All switchgear of a test machine is to be wired on the bench and then put into its console as one unit. Design the carrier.

Datum: the middle of the console's back; x across, z up.

- Fixing: four M5 standoffs at x = -260 and 260, z = -135 and 235.
- Two top hat rails with M4 screws: at z = 150, x = -215, -95 and 25; at z = -60, x = -180, 20 and 220.
- Two servo drives with M4 screws at x = 100 and 190, z = 63 and 237. Their cases must be well earthed through the carrier.
- Three M5 earth studs near the left edge, at (-245, -90), (-260, 20) and (-260, 110).
- Room: it passes through an opening 570 mm wide and 521 mm high about the datum; a fan reaches up to z = -165.
- Load: 5.2 kg of devices.
- 30 a year.

The drives and earth studs need bare metal to sit on, and a painted plate would have to be masked or scraped at each of them. Galvanised steel conducts over its whole face and resists rust as it is, so the plate needs no coating at all.

It is 550 x 400 mm. The width takes the standoffs with 15 mm to spare at each side and passes the 570 mm opening. In height it runs from z = -150 to 250, above the fan and inside the opening.

The thickness is 3 mm, so that 5.2 kg on four corners doesn't make it drum, and clinched parts hold well. Ten 5.4 mm holes take M4 clinch nuts for rails and drives: every device then goes on from the front. Three 5 mm holes take the earth studs, and four 6 mm holes the standoff screws.

One laser cut makes it complete.

The model, in CadQuery:

```python
"""Electrical plate, drawn lying flat: x and y are the brief's x and z, from the same datum; z = 0 is the rear face, on the standoffs."""

import cadquery as cq

WALL = 3.04
CLINCH = {4: (5.4, 7.9, 2), 6: (8.7, 11, 4)}  # shank, body, height
STANDOFFS = [(x, z) for x in (-260, 260) for z in (-135, 235)]
PLATE_EARTHS = [(-245, -90), (-260, 20), (-260, 110)]
SWITCHGEAR = {
    "Breaker": (36, 85, 70, -210, 150), "Mains filter": (50, 85, 40, -140, 150), "Contactor": (45, 80, 85, -65, 150),
    "Power supply": (40, 125, 113, 10, 150), "X servo drive": (45, 160, 150, 100, 150), "Y servo drive": (55, 160, 170, 190, 150),
    "Safety relay": (45, 100, 115, -170, -60), "Motion controller": (130, 90, 80, -30, -60), "Fuse holder": (18, 80, 60, 60, -60), "Terminal block": (130, 70, 55, 160, -60)}
SERVO_DRIVES = {name: sizes for name, sizes in SWITCHGEAR.items() if "servo" in name}
HAT_RAILS = {280: (-95, 150), 440: (20, -60)}
HAT_SCREWS = [(x + v, z) for length, (x, z) in HAT_RAILS.items() for v in (20 - length / 2, 0, length / 2 - 20)]
BOTH = (-1, 1)


def ears(height):
    return [s * (height / 2 + 7) for s in BOTH]


def ear_screws(units):
    return [(x, z + v) for w, h, d, x, z in units.values() for v in ears(h)]


result = (
    cq.Workplane("XY", origin=(0, 50, 0))
    .box(550, 400, WALL, centered=(True, True, False))
    .edges("|Z")
    .fillet(5)
    .faces(">Z")
    .workplane(origin=(0, 0, 0))
    .pushPoints(STANDOFFS)
    .hole(6)
    .pushPoints(HAT_SCREWS + ear_screws(SERVO_DRIVES))
    .hole(CLINCH[4][0])
    .pushPoints(PLATE_EARTHS)
    .hole(5)
)
```
